Stacked 41 mm high, these sheets form the stator of an eight-pole servo motor and also its outer wall, so 984,000 are needed a year. About the motor's axis, with angles from x, they surround a rotor 88.6 across that must never touch, and hold 36 evenly spaced coil sides, each of 58 wires of 0.8 in a 0.25 liner; four M8 screws pass at radius 75, −25° and every 90°, two 8 mm dowels at radius 75, 28° and 208°, and a spring pin, 8.5 when free, must touch every sheet at radius 75, 118°. Each pole sends 0.84 mWb through the stack at up to 300 Hz, the outside must stay within 155 square and clear M10 screws with 18 washers at 45° on a 165 circle, and the stack's end faces must come out parallel although strip varies in thickness across its width.

A progressive die suits this number, and 0.5 strip of M400-50A keeps iron loss moderate at 300 Hz. The strip carries a bonding varnish, so the stack needs no welds that would short the sheets.

The bore of 90 leaves a gap of 0.7. Teeth are 4.2 wide with parallel sides, so they carry the same flux density along their length: 0.84 mWb over 4.5 teeth averages 1.1 T, with a peak near 1.7 T. The slots widen outward to a round bottom at radius 62.5. Their mouths of 2.2 let the wires in two abreast.

The outline is a cross, 153 wide. Its arms hold the screws and its valleys clear the flange screws, with 10 of iron left behind the slots there.

The dowel holes are 8.1. The pin's hole is 8.0, to grip it, and has a twin opposite. The sheet thus fits after half a turn, and turning every second one evens out the strip's taper.

CAD program (CadQuery, mm):

```python
"""Stator sheet. Every second sheet is stacked half a turn round, which evens out the strip's taper and keeps the stack's faces parallel."""

import math
import cadquery as cq

SHEET = 0.5
STACK_HALF = 76.5
FLANK, VALLEY_R = 30, 6
SCREW_R = 75
TIE_ANGLE, SHIELD_SCREW_ANGLE = -25, 28
DOWEL_D = 8
SLOTS, STATOR_BORE_R = 36, 45
TOOTH_W, SLOT_MOUTH, SLOT_NECK, SLOT_TOP, SLOT_BOTTOM = 4.2, 2.2, 45.8, 46.6, 62.5
TIE_HOLE = 9


def polar(radius, angle):
    return (radius * math.cos(math.radians(angle)), radius * math.sin(math.radians(angle)))


def turn_by(corners, angle):
    c, s = polar(1, angle)
    return [(p[0] * c - p[1] * s, p[0] * s + p[1] * c, *p[2:]) for p in corners]


def all_round(corners, count=4):
    return [p for k in range(count) for p in turn_by(corners, 360 * k / count)]


def both_sides(corners):
    return corners + [(p[0], -p[1], *p[2:]) for p in reversed(corners) if p[1]]


TIE_SCREWS = all_round([polar(SCREW_R, TIE_ANGLE)])
SHIELD_SCREWS = all_round([polar(SCREW_R, SHIELD_SCREW_ANGLE)])
DOWELS, EARTH_HOLES = SHIELD_SCREWS[::2], SHIELD_SCREWS[1::2]
SLOT_ANGLES = [(k + 0.5) * 360 / SLOTS for k in range(SLOTS)]


def rounded(corners):
    """Each corner as (start, middle, end) of its arc; a sharp corner gives the same point three times."""
    for k, p in enumerate(corners):
        here = cq.Vector(*p[:2])
        if len(p) < 3 or not p[2]:
            yield here, here, here
            continue
        back, ahead = ((cq.Vector(*corners[i % len(corners)][:2]) - here).normalized() for i in (k - 1, k + 1))
        half = back.getAngle(ahead) / 2
        leg = p[2] / math.tan(half)
        yield here + back * leg, here + (back + ahead).normalized() * (p[2] / math.sin(half) - p[2]), here + ahead * leg


def outline(corners):
    """A closed wire through corners, each rounded by its own radius."""
    arcs = list(rounded(corners))
    last = arcs[-1][2]
    path = cq.Workplane("XY").moveTo(last.x, last.y)
    for start, middle, end in arcs:
        if start != last:
            path = path.lineTo(start.x, start.y)
        if end != start:
            path = path.threePointArc((middle.x, middle.y), (end.x, end.y))
        last = end
    return path.close()


def lobes(half):
    """The cross-shaped outline, half wide; its corners are concentric with the tie screws."""
    x, y = polar(SCREW_R, -TIE_ANGLE)
    c, s = polar(1, FLANK)
    flank = x * s + y * c + half - x
    corner = (flank - half * s) / c
    return all_round([(half, -corner, half - x), (half, corner, half - x), (flank / (s + c), flank / (s + c), VALLEY_R)])


def slot_half(x):
    """Half the width of a slot between parallel teeth, at x from the axis."""
    half_pitch = math.pi / SLOTS
    return x * math.tan(half_pitch) - TOOTH_W / 2 / math.cos(half_pitch)


SLOT_ROUND = slot_half(SLOT_BOTTOM) * math.tan(math.radians(45 - 90 / SLOTS))  # the bottom is one arc from flank to flank
SLOT = both_sides([(STATOR_BORE_R - 1.5, SLOT_MOUTH / 2), (SLOT_NECK, SLOT_MOUTH / 2, 0.3), (SLOT_TOP, slot_half(SLOT_TOP), 0.3), (SLOT_BOTTOM, slot_half(SLOT_BOTTOM), SLOT_ROUND)])
SHEET_DOWEL_HOLE = DOWEL_D + 0.1

sheet = outline(lobes(STACK_HALF)).extrude(SHEET)
sheet = sheet.cut(cq.Workplane("XY").circle(STATOR_BORE_R).extrude(SHEET))

slot = outline(SLOT).extrude(SHEET)
for angle in SLOT_ANGLES:
    sheet = sheet.cut(slot.rotate((0, 0, 0), (0, 0, 1), angle))

for places, diameter in ((TIE_SCREWS, TIE_HOLE), (DOWELS, SHEET_DOWEL_HOLE), (EARTH_HOLES, DOWEL_D)):
    sheet = sheet.cut(cq.Workplane("XY").pushPoints(places).circle(diameter / 2).extrude(SHEET))

result = sheet
```
